The wire feeder of a welding robot rides behind the elbow. This part carries it. Positions are x forward and z up from the elbow axis, with the upper arm level.

- Elbow casing: a flat lug with M8 threads at (−102, 54) and (−76, 58).
- Feeder: 5.2 kg, its centre near (−108, 198), with M8 threads at (−226, 150) and (−150, 116). Its mounting face lies 3 mm behind the lug's face. Its body, from x = −168 to −48 and from z = 140 up, with corners of 26 mm radius, stands out 24 mm in front of the lug's face.
- The feeder is live. A 3 mm insulating plate fills that gap, and its screws run in pressed-in insulating bushes, 11 mm outside and 7.5 mm long.
- On the lug's face sits a motor with a 130 mm square flange, turned by 45° and centred on the axis.
- The arm turns and stops hard: allow 3 g in any direction.
- 200 a year.

Lug and feeder face the same way and differ only by the insulator, so a flat plate joins them without a bend. I laser-cut it from S235 and paint it.

Thickness follows from two needs. The 7.5 mm bushes must sit wholly in the plate, which asks for 8 mm. Sideways shocks then mainly twist it at its neck, 45 mm wide: 3 × 5.2 × 9.81 × 0.144 m = 22 N m over 845 mm³ is 26 MPa of shear.

The outline runs from the lug up and back to the feeder's screws and stays outside the motor's flange. Its upper edge slopes to keep 3 mm of air to the feeder's live body. The inner corner at the neck has a 10 mm radius.

Lug holes are 9 mm for M8, while the feeder's are 11 mm for the bushes. A laser-cut and painted hole is too uneven for a press fit, so these two are cut small and reamed to 11 mm after painting. There is also a 26 mm hole in the broad part, where the plate is wider than at the neck.

The part in CadQuery (millimetres):

```python
"""Feeder bracket, drawn flat from the elbow axis: x is forward, y is the brief's z, and the face at z = 8 lies on the lug."""

import math
import cadquery as cq

CLEAR = {3: 3.4, 4: 4.5, 5: 5.5, 6: 6.6, 8: 9, 10: 11, 12: 13.5, 16: 18}
INSULATING_BUSH = {8: (11, 7.5), 12: (16, 12.5)}
FEEDER_LUG_SCREWS = [(-102, 54), (-76, 58)]
FEEDER_SCREWS = [(-226, 150), (-150, 116)]
FEEDER_BRACKET = [(-76, 58, 12), (-128, 84, -10), (-140, 118, 12), (-222, 160, 14), (-240, 136, 10), (-208, 72, 10), (-122, 32, 10)]
BRACKET_T = 8


def strands(outline):
    """The straight runs of an outline, each from one circle to the next."""
    runs = []
    for (u0, v0, r0), (u1, v1, r1) in zip(outline, [*outline[1:], outline[0]]):
        heading = math.atan2(v1 - v0, u1 - u0) - math.asin((r1 - r0) / math.hypot(u1 - u0, v1 - v0))
        out_u, out_v = math.sin(heading), -math.cos(heading)
        runs.append(((u0 + out_u * r0, v0 + out_v * r0), (u1 + out_u * r1, v1 + out_v * r1)))
    return runs


def sketch(outline):
    runs = strands(outline)
    drawn = cq.Workplane("XY").moveTo(*runs[0][0])
    for (_, end), (onward, _) in zip(runs, [*runs[1:], runs[0]]):
        drawn = drawn.lineTo(*end).tangentArcPoint(onward, relative=False)
    return drawn.close()


def make_feeder_bracket():
    return (
        sketch(FEEDER_BRACKET)
        .extrude(BRACKET_T)
        .faces(">Z")
        .workplane(origin=(0, 0, 0))
        .pushPoints(FEEDER_LUG_SCREWS)
        .hole(CLEAR[8])
        .pushPoints(FEEDER_SCREWS)
        .hole(INSULATING_BUSH[8][0])
        .pushPoints([(-192, 104)])
        .hole(26)
    )


result = make_feeder_bracket()
```
